Needed: a seat that holds the vertical motor of a robot's base joint, and lifts out upward with motor, gear and shaft seal. Datum: the top face of the adapter below, z = 0, on the joint's axis.

- Adapter: 80 mm bore; an 80 × 2 mm O-ring lies in a recess at its mouth. Four M6 threads at 65 mm radius, at ±25° and ±110°.
- Reducer: begins at z = −15, with grease above it.
- Motor: 100 mm square flange at z = 11, shaft down; pilot 95 mm across and 3 mm high; four M8 screws on 115 mm, at 45°.
- Gear hub: 30 mm, sealed by a 30 × 47 × 7 mm lip seal.
- Two grease ports at 61 mm radius, reached from above: a nipple at −90°, for a 16 mm gun, and a vent with a screw plug at 90°.
- Surrounding bore: 150 mm.
- Load: 12 N m and a 5.6 kg motor.
- 300 a year.

Motor, seal and adapter must share one axis, so the seat is a turned ring of C45 steel, drilled, tapped and blackened.

Below the flange a 79.98 mm spigot reaches 13 mm into the 80 mm bore and stops 2 mm above the reducer. The seal sits in its lower end, next to the grease. Above the seal a 38 mm passage clears the 30 mm hub. The motor's pilot enters a 95 mm recess, 4 mm deep.

The flange is 146 mm across, 2 mm clear of the surrounding bore all round. Its 11 mm thickness sets the motor's height and gives the M8 screws their thread. Its flat underside closes on the O-ring. The four M6 screws lie outside the motor's square flange, so they can be undone with the motor in place. Two 18 mm holes let the grease gun through to the nipple and a key to the vent's plug.

The model, in CadQuery:

```python
"""Waist motor seat. z = 0 is the mounting face of the robot's base; the adapter's top face, the brief's datum, lies at z = 171."""

import math
import cadquery as cq

LEAD_IN = 0.5
SLIP = 0.02
CLEAR = {6: 6.6}
SUNK = {6: 2}  # depth of a counterbore


def polar(radius, angle):
    return radius * math.cos(math.radians(angle)), radius * math.sin(math.radians(angle))


LARGE_PILOT, LARGE_PCD, LARGE_SCREW = 95, 115, 8
RV42_LENGTH, RV42_SEAT, RV42_HUB, RV42_SEAL = 65, 22, 30, 47
MOTOR_GAP = 26
GREASE_GAP = 2
SEAL_W = 7

CARRIER_Z = 91
TURRET_Z = 134
SEAT_D, SEAT_T, SEAT_SPIGOT = 146, 11, 80  # the J1 motor comes out upward on this seat, with its seal and gear
J1_PORTS = [(0, -61), (0, 61)]  # inlet and vent
SEAT_HOLES = [polar(65, angle) for angle in (-110, -25, 25, 110)]

SEAT_TOP, ADAPTER_FLOOR = CARRIER_Z + RV42_LENGTH + MOTOR_GAP, TURRET_Z + RV42_SEAT + GREASE_GAP
ADAPTER_TOP = SEAT_TOP - SEAT_T
SEAL_TOP = ADAPTER_FLOOR + SEAL_W
PILOT_FLOOR = SEAT_TOP - 4

spigot_r, seat_r = (SEAT_SPIGOT - SLIP) / 2, SEAT_D / 2
seal_r, passage_r, pilot_r = RV42_SEAL / 2, (RV42_HUB + 8) / 2, LARGE_PILOT / 2

# half section (r, z), with every free corner chamfered
outside = [
    (spigot_r - LEAD_IN, ADAPTER_FLOOR),
    (spigot_r, ADAPTER_FLOOR + LEAD_IN),
    (spigot_r, ADAPTER_TOP),
    (seat_r - LEAD_IN, ADAPTER_TOP),
    (seat_r, ADAPTER_TOP + LEAD_IN),
    (seat_r, SEAT_TOP - LEAD_IN),
    (seat_r - LEAD_IN, SEAT_TOP),
]
inside = [
    (seal_r + LEAD_IN, ADAPTER_FLOOR),
    (seal_r, ADAPTER_FLOOR + LEAD_IN),
    (seal_r, SEAL_TOP),
    (passage_r + LEAD_IN, SEAL_TOP),
    (passage_r, SEAL_TOP + LEAD_IN),
    (passage_r, PILOT_FLOOR - LEAD_IN),
    (passage_r + LEAD_IN, PILOT_FLOOR),
    (pilot_r, PILOT_FLOOR),
    (pilot_r, SEAT_TOP - LEAD_IN),
    (pilot_r + LEAD_IN, SEAT_TOP),
]

motor_seat = (
    cq.Workplane("XZ")
    .polyline(outside + inside[::-1])
    .close()
    .revolve(360, (0, 0, 0), (0, 1, 0))
)

top = cq.Workplane("XY", origin=(0, 0, SEAT_TOP))
motor_seat = (
    motor_seat
    # J1 motor screws
    .copyWorkplane(top)
    .polarArray(LARGE_PCD / 2, 45, 360, 4)
    .hole(LARGE_SCREW)
    # adapter screws and their heads
    .copyWorkplane(top)
    .pushPoints(SEAT_HOLES)
    .cboreHole(CLEAR[6], 11, SUNK[6])
    # room for the grease gun
    .copyWorkplane(top)
    .pushPoints(J1_PORTS)
    .hole(18)
)

result = motor_seat
```
